Children carry this 700 g tabletop robot by a loop behind its crown, with one or two fingers. The loop is often the first thing to hit the table when the robot falls backward.

Take the centre of the mounting pocket's floor as datum: X across, Y up, D outward; mm.
- The pocket is a slot with round ends, 22.2 × 8.6 at the floor, opening by 1° a side.
- The dome's skin slopes across its mouth: D 6.5 at Y 8.1, 12.8 at Y 3.2, 17.9 at Y −2.2, 21.7 at Y −8.
- A stiff core, screwed to the floor, gives the hold. It has two posts at X ±5.5, 5.4 across at the floor and 5.6 under their heads, with heads 6.4 across from D 10.5 to 12.5, joined there by a bridge 3 wide.

The loop has to stand a 90 N pull, up and back. We build 30,000 a year.

A loop that lands first should give way, so it is silicone, pressed and cured round the core in its mould. Silicone alone would pull off a screw; the core's heads and bridge give it something to loop round.

The ring is an oval, about 60 × 40 mm outside, with a round section of 9.6 mm. That leaves an opening of 41 × 21 mm for the fingers. It leans back and sinks slightly into the line of the dome, where it merges with a stem that fills the pocket to 0.3 mm past the skin, with 0.1 mm of room all round.

Under 90 N each limb carries 45 / 72 mm² = 0.6 MPa. Beside the core's heads about 100 mm² of silicone remains, at 0.9 MPa. The tightest spot is under the heads and bridge: 90 N on 29 mm² is 3.1 MPa. Whether soft rubber creeps out there must be tested.

The part in FreeCAD (millimetres):

```python
"""Ring.

The origin is the centre of the pocket's floor, X across and Y up; outward (D) is -Z.
SEAM, DOME, RING_Y and RING_Z are in the head's frame, where that centre lies at Y = STEM_Y, Z = STEM_Z.
"""

import math
import FreeCAD as App
import Part
from FreeCAD import Vector

DRAFT = 0.6
FIT = 0.1
SEAM = [(0, -87), (25, -85), (52, -78.5), (79, -63.5), (96.5, -45.5), (108, -22), (112, 3), (110, 22), (103, 42), (92, 58.5), (80, 66), (60, 69.8), (30, 72.6), (0, 73.5)]
DOME = [(0, 112, 73.5, -87, 0), (9.5, 109.6, 71.3, -85.7, 0.05), (18.6, 105.7, 68.3, -83, 0.15), (27.2, 100.5, 64.7, -78.9, 0.3), (35.3, 94.2, 60.6, -73.2, 0.45),
        (42.5, 86.9, 56.1, -66.1, 0.6), (48.8, 78.7, 51.2, -57.7, 0.75), (53.9, 69.5, 45.8, -48.2, 0.88), (57.7, 59.5, 40, -38, 0.96), (60.3, 48.9, 34, -27.5, 1),
        (61.9, 37.9, 27.8, -17, 1), (62.7, 26.5, 21.4, -6.5, 1), (63, 15, 15, 3, 1)]
LARGE_BOSS = 5.4
RING_Y, RING_Z, RING_TILT, RING_A, RING_B, RING_D = 64, -60.8, 35, 25.4, 15.2, 9.6
STEM_Y = 48
STEM_W = 22
STEM_H = 8.4
STEM_Z = -36
CORE_PITCH = 11
CORE_L = 12.5
CORE_HEAD_D = 6.4
CORE_HEAD_T = 2
CORE_BRIDGE = 3
FAR = 100


def post(x, y, d, tip, root):
    """A drafted round boss or pin, d across at its tip."""
    grow = abs(root - tip) * math.tan(math.radians(DRAFT))
    return Part.makeCone(d / 2, d / 2 + grow, abs(root - tip), Vector(x, y, tip), Vector(0, 0, root - tip))


def whole(half):
    return half + [(-x, y) for x, y in half[-2:0:-1]]


KNOTS = [0.0]
for a, b in zip(whole(SEAM), whole(SEAM)[1:] + SEAM[:1]):
    KNOTS.append(KNOTS[-1] + math.dist(a, b))


def loop(half, z=0):
    curve = Part.BSplineCurve()
    curve.interpolate(Points=[Vector(x, y, z) for x, y in whole(half)], PeriodicFlag=True, Parameters=KNOTS)
    return Part.Wire([curve.toShape()])


def inset(half, by):
    edge = loop(half).Edges[0]
    ways = [edge.tangentAt(knot) for knot in KNOTS[:len(half)]]
    return [(x - by * way.y if x else 0, y + by * way.x) for (x, y), way in zip(half, ways)]


def dome_section(half, top, bottom, share):
    _, wide, high, low, _ = DOME[0]
    units = [(x / wide, (2 * y - high - low) / (high - low)) for x, y in SEAM]
    pulls = [1 - share + share / math.hypot(u, v) for u, v in units]
    return [(u * k * half, (top + bottom) / 2 + v * k * (top - bottom) / 2) for (u, v), k in zip(units, pulls)]


def dome(wall=0):
    """The back of the head, drawn in by wall, or grown outward where wall is negative."""
    sections = []
    for i, (depth, *row) in enumerate(DOME):
        a, b = DOME[max(i - 1, 0)], DOME[min(i + 1, len(DOME) - 1)]
        slope = math.atan2((a[1] - b[1]) / 2 + (a[2] - b[2] - a[3] + b[3]) / 4, b[0] - a[0])
        sections.append(loop(inset(dome_section(*row), wall * math.cos(slope)), wall * math.sin(slope) - depth))
    solid = Part.makeLoft(sections, True, False, False, 8)
    return solid.translated(Vector(0, -STEM_Y, -STEM_Z))


def ring_placement():
    return App.Placement(Vector(0, RING_Y - STEM_Y, RING_Z - STEM_Z), App.Rotation(Vector(1, 0, 0), -RING_TILT))


def core_outside():
    parts = []
    for x in (CORE_PITCH / 2, -CORE_PITCH / 2):
        parts.append(post(x, 0, LARGE_BOSS, 0, CORE_HEAD_T - CORE_L))
        parts.append(Part.makeCylinder(CORE_HEAD_D / 2, CORE_HEAD_T, Vector(x, 0, -CORE_L)))
    bridge = Part.makeBox(CORE_PITCH, CORE_BRIDGE, CORE_HEAD_T, Vector(-CORE_PITCH / 2, -CORE_BRIDGE / 2, -CORE_L))
    return bridge.multiFuse(parts).removeSplitter()


def slot(width, height, z):
    r = height / 2
    x = width / 2 - r
    return Part.Wire([
        Part.LineSegment(Vector(-x, -r, z), Vector(x, -r, z)).toShape(),
        Part.Arc(Vector(x, -r, z), Vector(x + r, 0, z), Vector(x, r, z)).toShape(),
        Part.LineSegment(Vector(x, r, z), Vector(-x, r, z)).toShape(),
        Part.Arc(Vector(-x, r, z), Vector(-x - r, 0, z), Vector(-x, -r, z)).toShape(),
    ])


def ring_stem():
    """Fills its pocket to 0.3 past the dome's skin, so that it runs into the ring."""
    length = FAR / 4
    grow = 2 * length * math.tan(math.radians(1))
    stem = Part.makeLoft([slot(STEM_W, STEM_H, 0), slot(STEM_W + grow, STEM_H + grow, -length)], True, True)
    return stem.common(dome(-3 * FIT))


def make_ring():
    ellipse = Part.Ellipse(Vector(0, 0, 0), RING_A, RING_B)
    path = Part.Wire([Part.ArcOfEllipse(ellipse, 0, math.pi).toShape()])
    circle = Part.makeCircle(RING_D / 2)
    circle.Placement = App.Placement(Vector(RING_A, 0, 0), App.Rotation(Vector(0, 0, 1), Vector(1, 0, 0), Vector(0, 1, 0)))
    half = path.makePipeShell([Part.Wire([circle])], True, False)
    ring = half.fuse(half.rotated(Vector(0, 0, 0), Vector(0, 0, 1), 180))
    ring = ring.transformed(ring_placement().toMatrix())
    ring = ring.cut(dome(-FIT))
    ring = ring.fuse(ring_stem()).removeSplitter()
    return ring.cut(core_outside())


result = make_ring()
Part.show(result)
```
